This hub carries torque from a flat strain-wave gear into a robot's wrist: 11 N m rated, 33 N m peak, reversing. Heights are in mm outward from the wrist's middle.

- Wrist: Ø30 seat with its floor at 19.5, threaded for six M4 screws on a Ø19.5 circle. Two Ø4 dowel holes lie opposite each other on the same circle, 5.5 deep, reamed together with the hub's.
- Crossed roller bearing 30x41x5, at 22 to 27. Its inner ring must be held from the outer side.
- Gear cup: its face rests at 28.5. It has a Ø11 bore and a stiff boss Ø27.2, with eight holes on Ø19.5: six for M4 screws, two opposite ones for Ø4 dowels. Outside the boss its thin diaphragm flexes and must not be touched.
- Input shaft: ends in a 4x9x4 ball bearing at 26.5 to 30.5, with a 0.3 shim under it.

It runs in grease. Make 120 a year.

Everything here is concentric, so I turn the hub from 42CrMo4 and drill the circle afterwards.

One Ø30 diameter, from 19.5 to 27, both centres the hub in the wrist and carries the bearing's inner ring. A Ø33 shoulder at 27 holds that ring.

The cup sits on a land of Ø27, just inside its stiff boss. Beyond the land the hub drops by 0.5 mm, so the diaphragm can flex freely. A short Ø11 spigot centres the cup, and the shaft's small bearing sits inside it.

Six M4 screws at 5 kN carry 6 × 5,000 × 0.15 × 9.75 mm = 44 N m by friction, above the 33 N m peak. That 0.15 needs faces washed free of grease before assembly: with grease between them, at 0.1, the screws hold only 29 N m. If they slip, two Ø4 dowels pressed into reamed holes take over. Each then sees 1.7 kN, or 135 MPa in shear. They reach 5 mm into the wrist, so I ream their holes through hub and wrist while the two are screwed together, then part them, wash them and keep them as a marked pair.

The part in CadQuery (millimetres):

```python
"""J5 hub."""

import math
import cadquery as cq

TIGHT = 0.01
SLIDE, CLOSE = 0.02, 0.01  # on the diameter: the play of the small bearing's outer ring, and of the spigot that centres the cup
DOWEL_GRIP = 0.02
CLEAR = {2: 2.4, 2.5: 2.9, 3: 3.4, 4: 4.5, 5: 5.5, 6: 6.6, 10: 11}
J5_HUB_FLOOR = 19.5
J5_BEARING = 22
J5_CUP = 28.5
J5_BOSS_D = 27.2
J5_CUP_CIRCLE = 19.5
J5_SCREWS = 8
J5_CUP_SCREW, J5_DOWEL = (4, 18), (4, 16)  # six screws hold 44 N m by friction; should the cup slip, two dowels catch it, and bear the 33 N m peak with 135 MPa in shear
SHIM = 0.3  # behind each input shaft's rear bearing, whose outer ring slides; picked from 0.1 to 0.5 for an end play of 0.03


def polar(r, angle):
    return r * math.cos(math.radians(angle)), r * math.sin(math.radians(angle))


def circle_of(d, count, start=0):
    return [polar(d / 2, start + 360 * k / count) for k in range(count)]


J5_CUP_HOLES = circle_of(J5_CUP_CIRCLE, J5_SCREWS, 180 / J5_SCREWS)
J5_DOWEL_SPOTS = J5_CUP_HOLES[::J5_SCREWS // 2]
J5_CUP_SPOTS = [spot for spot in J5_CUP_HOLES if spot not in J5_DOWEL_SPOTS]
J5_LAND_D = 33

seat_r = 4.5 + SLIDE / 2
spigot_r = 5.5 - CLOSE / 2
boss_r = J5_BOSS_D / 2 - 0.1
land_r = J5_LAND_D / 2
bearing_r = 15 + TIGHT / 2
bore_r = 3.5
top = J5_CUP + 2
land_top = J5_CUP - 0.5
seat_floor = J5_CUP - 2 - SHIM

# only a land within the cup's boss meets the flexspline, whose diaphragm swashes 0.5 clear of the flange; a shim under the 684 sets the end play
section = [
    (seat_r, top - 0.2), (seat_r + 0.2, top),
    (spigot_r - 0.2, top), (spigot_r, top - 0.2),
    (spigot_r, J5_CUP),
    (boss_r - 0.2, J5_CUP), (boss_r, J5_CUP - 0.2),
    (boss_r, land_top),
    (land_r - 0.2, land_top), (land_r, land_top - 0.2),
    (land_r, J5_BEARING + 5),
    (bearing_r, J5_BEARING + 5),
    (bearing_r, J5_HUB_FLOOR + 0.5), (bearing_r - 0.5, J5_HUB_FLOOR),
    (bore_r + 0.3, J5_HUB_FLOOR), (bore_r, J5_HUB_FLOOR + 0.3),
    (bore_r, seat_floor),
    (seat_r, seat_floor),
]
cup_face = cq.Workplane("XY", origin=(0, 0, J5_CUP))

result = (
    cq.Workplane("XZ")
    .polyline(section).close()
    .revolve(360, (0, 0, 0), (0, 1, 0))
    # screws
    .copyWorkplane(cup_face)
    .pushPoints(J5_CUP_SPOTS)
    .hole(CLEAR[J5_CUP_SCREW[0]])
    # dowels
    .copyWorkplane(cup_face)
    .pushPoints(J5_DOWEL_SPOTS)
    .hole(J5_DOWEL[0] - DOWEL_GRIP)
)
```
